Two small switches in an actuator carry 115 V motor current, close above an earthed aluminium plate. Each needs a barrier between its tags and that plate: 2,000 a year.

Datum: midway between the switch's two M2 mounting screws, which are 9.5 mm apart and pass through into the plate. The switch is 10.2 × 19.8 mm, its long side parallel to the screw line and its middle 2 mm inboard of it. Three tags, 8 mm apart, stick out on the outboard side to 6.5 mm from the line. They start 1.8 mm above the switch's underside.

Inboard, a turning cam comes to 9 mm from the screw line, nearest at 9.5 mm along it from the datum. Along the line, screw heads stand 16 mm away at one end and 20 mm at the other. Motor leads are soldered or pushed on the tags, and a loose strand must not reach the plate. It must not feed a flame.

A flat barrier under the switch does it, held by the switch's own screws. I take 1 mm polycarbonate film with a V0 flame rating. It stays flat under the screws, and a steel-rule die cuts outline and holes in one stroke, with far cheaper tooling than a mould.

The sheet is 16 × 30 mm, centred on the screws. Outboard it reaches 8 mm, so 1.5 mm past the tags, and lengthwise 7 mm past the outer ones, where a stray strand would hang. Inboard, the same 8 mm stops 1 mm short of the cam, but only with the sheet truly centred. The ends are then 1 mm or more from the nearest screw head. Because it is symmetrical, one piece fits either switch and can't be put in the wrong way round.

The holes are 2.4 mm for M2 screws: the plate's threads place the switch, and the film need only not get in the way. It has 0.2 mm of play on each screw before they clamp it, and may also turn on them. The cam is twice as far from the middle as the screws are, so the edge there can come 0.4 mm inboard. At worst the film stays 0.6 mm clear of the cam and still reaches 1 mm past the tags. Lengthwise the same play leaves 0.8 mm to a screw head that doesn't move, which is enough. Holes of 3 mm would let the edge come 1 mm inboard at the cam, which takes the whole gap. A 17 mm sheet would start only 0.5 mm from the cam: it would rub with 3 mm holes, and have just 0.1 mm left with these. The corners have a 2 mm radius.

CAD program (build123d, mm):

```python
"""Switch separator."""

from build123d import *

SWITCH_HOLES = 9.5
SEPARATOR = (16, 30, 1)
SEPARATOR_HOLE = 2.4  # close on the M2 screws, so that the sheet can't turn into the cam


def level(z):
    return Plane.XY.offset(z)


def half_section(outside, bore=None):
    """The sketch that is revolved about z."""
    inner = bore or [(0, outside[0][1]), (0, outside[-1][1])]
    with BuildSketch(Plane.XZ) as section:
        Polygon(*outside, *inner[::-1], align=None)
    return section.sketch


def plate_at(z, x, y, r, at=(0, 0)):
    with BuildSketch(level(z)) as outline:
        with Locations(at):
            RectangleRounded(x, y, r)
    return outline.sketch


def sink(places, z, profile, way=-1, plane=Plane.XY):
    """Cuts a hole of (r, depth) corners at each place of a plane, from height z, downward (-1) or upward (1)."""
    cutter = Solid.revolve(half_section([(r, way * depth) for r, depth in profile]).face(), 360, Axis.Z)
    with Locations(*[plane.location * Pos(x, y, z) for x, y in places]):
        add(cutter, mode=Mode.SUBTRACT)


def plain(d, depth, over=2):
    return [(d / 2, -over), (d / 2, depth)]


with BuildPart() as separator:
    extrude(plate_at(0, *SEPARATOR[:2], 2), SEPARATOR[2])
    sink([(0, j * SWITCH_HOLES / 2) for j in (-1, 1)], SEPARATOR[2], plain(SEPARATOR_HOLE, SEPARATOR[2] + 1))

result = separator.part
```
